Belts in a small three-axis machine are tightened by a screw that draws the idler's slide along a plate. The lug is the fixed point that this screw pulls against. Take the plate's face and the lug's own centre as datum.

- Two M4 × 12 screws come through the 5 mm plate from its far side, 8 mm to the left and right of centre.
- The jack screw, M4 × 20 with a head 7 mm across and 4 mm high, runs along the belt's line, 5 mm off the plate.
- The slide's end is 9 mm from the lug's centre and moves 3 mm either way.
- On the other side a wall stands 10 mm from the centre, and the screw's head must fit in front of it.
- Pull: up to 320 N.
- Quantity: 1,500 a year, all alike.

Length along the screw is what the neighbours squeeze. The slide comes within 6 mm of centre on one side. On the other, the wall leaves 10 − 4 = 6 mm once the head is in. A 10 mm square bar reaches 5 mm each way and keeps 1 mm at both ends. Its middle also falls on the jack's line, 5 mm off the plate, so nothing has to be milled.

The bar is 6061-T6, sawn to 26 mm, drilled and tapped. The M4 threads go right through, and the screws fill 7 mm of them. The jack passes through a plain 4.5 mm hole, which leaves 3.75 mm of metal to each thread.

The pull tips the lug with 320 × 5 = 1,600 N mm. About its edge, 5 mm from the screws, that adds 160 N to each, which is little for M4.

The model, in CadQuery:

```python
"""Jack lug."""

import cadquery as cq

BOTH = (-1, 1)
CLEAR = {3: 3.4, 4: 4.5, 5: 5.5, 6: 6.6}
TENSIONER_T = 10
LUG_L = 10
LUG_W = 26
LUG_SCREWS = 8


result = (
    cq.Workplane("XY")
    .box(LUG_L, LUG_W, TENSIONER_T)
    .translate((0, 0, -TENSIONER_T / 2))
    .faces(">Z")
    .workplane(origin=(0, 0, 0))
    .pushPoints([(0, s * LUG_SCREWS) for s in BOTH])
    .hole(4)
    .faces(">X")
    .workplane(origin=(0, 0, -TENSIONER_T / 2))
    .hole(CLEAR[4])
)
```
